This is the port wall of a sloping litter conveyor. It carries both shafts and keeps litter on a 500 mm belt.

Datum: foot shaft axis on the belt's centreline; s up the slope, n square to the belt.
- Cross ties end 256 mm from the centreline, each with an M8 screw: s = 90, 635 and 905, n = 24.
- Head shaft, 20 mm: s = 990.6, in a flange bearing with M8 bolts 35.5 mm either side along s.
- Foot shaft: 20 mm of belt adjustment along s; its bearing block has M6 bolts at n = ±26.
- Bow guide bracket: M6 at s = 222, n = −15 and s = 244, n = −24.
- A zinc anode faces downward near the foot, on two M6 bolts 50 mm apart.

The belt's top is at n = 54, its flights reach 116. Frame posts stand 340 mm from the centreline. A jam pulls the belt with 412 N. The foot runs in sea water. 20 a year.

One sheet can be wall, shaft carrier and litter guide together. I laser-cut 3 mm 5052, which resists sea water and bends well, fold it on the brake and powder-coat it. The anode's seat under the foot, 80 × 25 mm, is masked, as the zinc protects the wall only if it touches bare metal.

The wall stands against the ties, 6 mm from the belt's edge, and is 1090 mm long, from s = −45 to 1045. At n = 62, just above the belt, it flares outward at about 43 degrees to n = 109, so wide litter slides back onto the belt. At n = −55 a foot turns outboard. The two folds stiffen the long edges, and the foot gives the anode its downward face. The flare's tip, about 303 mm out, stays well inside the posts.

A jam on the lower run makes both runs pull on the foot shaft, 824 N in all. That puts 412 N on each wall; over the 82 × 3 mm left beside the foot's slots that is 1.7 MPa, so stiffness rules.

For the adjustment, the foot shaft and its two bolts have parallel slots with 20 mm of travel. All other holes are round and cut in the flat.

The model, in FreeCAD:

```python
"""Port side plate, mirrored from the starboard one. From the brief's datum, x runs to starboard, s along -y and n along z."""

import FreeCAD as App
import Part
from FreeCAD import Vector
import math

ENDS = (1, -1)  # bow, stern
CLEAR = {3: 3.4, 4: 4.5, 5: 5.5, 6: 6.6, 8: 8.5}


def sin(a):
    return math.sin(math.radians(a))


def cos(a):
    return math.cos(math.radians(a))


DECK_Z = 320
NUT_PITCH = 50
PORTAL_Y = 410
STUB_Y = 160
FOOT_Y, FOOT_SHAFT_Z, SLOPE = 990, DECK_Z - 194, 22
BELT_PITCH = 25.4
TEETH = 12
LINKS = 90
CENTRES = (LINKS - TEETH) * BELT_PITCH / 2
BELT_R = 44
CHEEK_X, CHEEK_T, CHEEK_LOW, CHEEK_HIGH, FLARE_TIP = 256, 3, -55, 62, (302, 109)
CHEEK_FROM = -45
CHEEK_TO = 1045
CHEEK_LINE = [(CHEEK_X + 30, CHEEK_LOW), (CHEEK_X + CHEEK_T / 2, CHEEK_LOW), (CHEEK_X + CHEEK_T / 2, CHEEK_HIGH), FLARE_TIP]
TIE = 20
WEAR_T = 10
TIE_N = BELT_R - WEAR_T - TIE / 2
TIES = [90] + [(FOOT_Y + TIE_N * sin(SLOPE) - y) / cos(SLOPE) for y in (PORTAL_Y, STUB_Y)]
SHAFT_D = 20
TAKE_UP = 20
BLOCK_BOLT = 26
BEARING_BOLT = 35.5
STAY_Z = 195
STAY_BOLTS = (755, 778)
ANODE_X = CHEEK_X + 19
ANODE_S = 70


def folded(line, thickness, radius, y):
    """The section of a sheet that is bent along this middle line, with all bends to the same side."""
    points = [Vector(x, y, z) for x, z in line]
    middle_r = radius + thickness / 2
    sides, firsts, lasts = [], [], []
    for r in (radius, radius + thickness):
        side = []
        here = None
        for before, corner, after in zip(points, points[1:], points[2:]):
            u = (before - corner).normalize()
            v = (after - corner).normalize()
            half = u.getAngle(v) / 2
            centre = corner + (u + v).normalize() * (middle_r / math.sin(half))
            setback = middle_r / math.tan(half)
            to_start = (corner + u * setback - centre).normalize()
            to_middle = (corner - centre).normalize()
            to_end = (corner + v * setback - centre).normalize()
            if here is None:
                here = before + to_start * (r - middle_r)
                firsts.append(here)
            start, end = centre + to_start * r, centre + to_end * r
            side.append(Part.LineSegment(here, start).toShape())
            side.append(Part.Arc(start, centre + to_middle * r, end).toShape())
            here = end
        last = points[-1] + to_end * (r - middle_r)
        side.append(Part.LineSegment(here, last).toShape())
        lasts.append(last)
        sides.append(side)
    inner, outer = sides
    tip = Part.LineSegment(lasts[0], lasts[1]).toShape()
    foot = Part.LineSegment(firsts[1], firsts[0]).toShape()
    return Part.Face(Part.Wire(inner + [tip] + outer[::-1] + [foot]))


def on_slope(y, z):
    """s and n of a point in the side view."""
    y, z = y - FOOT_Y, z - FOOT_SHAFT_Z
    return z * sin(SLOPE) - y * cos(SLOPE), y * sin(SLOPE) + z * cos(SLOPE)


def hole(y, z, radius):
    """A round hole through the cheek."""
    return Part.makeCylinder(radius, CHEEK_T, Vector(CHEEK_X, y, z), Vector(1, 0, 0))


def slot(z, width):
    """A slot through the cheek for the belt's take-up."""
    h, r = TAKE_UP / 2, width / 2
    a, b = Vector(CHEEK_X, -h, z - r), Vector(CHEEK_X, h, z - r)
    c, d = Vector(CHEEK_X, h, z + r), Vector(CHEEK_X, -h, z + r)
    wire = Part.Wire([
        Part.LineSegment(a, b).toShape(),
        Part.Arc(b, Vector(CHEEK_X, h + r, z), c).toShape(),
        Part.LineSegment(c, d).toShape(),
        Part.Arc(d, Vector(CHEEK_X, -h - r, z), a).toShape(),
    ])
    return Part.Face(wire).extrude(Vector(CHEEK_T, 0, 0))


def make_starboard_side_plate():
    section = folded(CHEEK_LINE, CHEEK_T, CHEEK_T + 1, -CHEEK_FROM)
    plate = section.extrude(Vector(0, CHEEK_FROM - CHEEK_TO, 0))
    cuts = [slot(0, SHAFT_D + 2)]
    cuts += [slot(z, CLEAR[6]) for z in (BLOCK_BOLT, -BLOCK_BOLT)]
    cuts.append(hole(-CENTRES, 0, SHAFT_D / 2 + 3))
    cuts += [hole(-CENTRES + k * BEARING_BOLT, 0, CLEAR[8] / 2) for k in ENDS]
    cuts += [hole(-s, n, CLEAR[6] / 2) for s, n in (on_slope(y, STAY_Z) for y in STAY_BOLTS)]
    cuts += [hole(-s, TIE_N, 4.5) for s in TIES]
    cuts += [
        Part.makeCylinder(CLEAR[6] / 2, 3 * CHEEK_T, Vector(ANODE_X, -ANODE_S + k * NUT_PITCH / 2, CHEEK_LOW - 1.5 * CHEEK_T))
        for k in ENDS
    ]
    return plate.cut(cuts)


shape = make_starboard_side_plate()

result = shape.mirror(Vector(0, 0, 0), Vector(1, 0, 0))
Part.show(result)
```
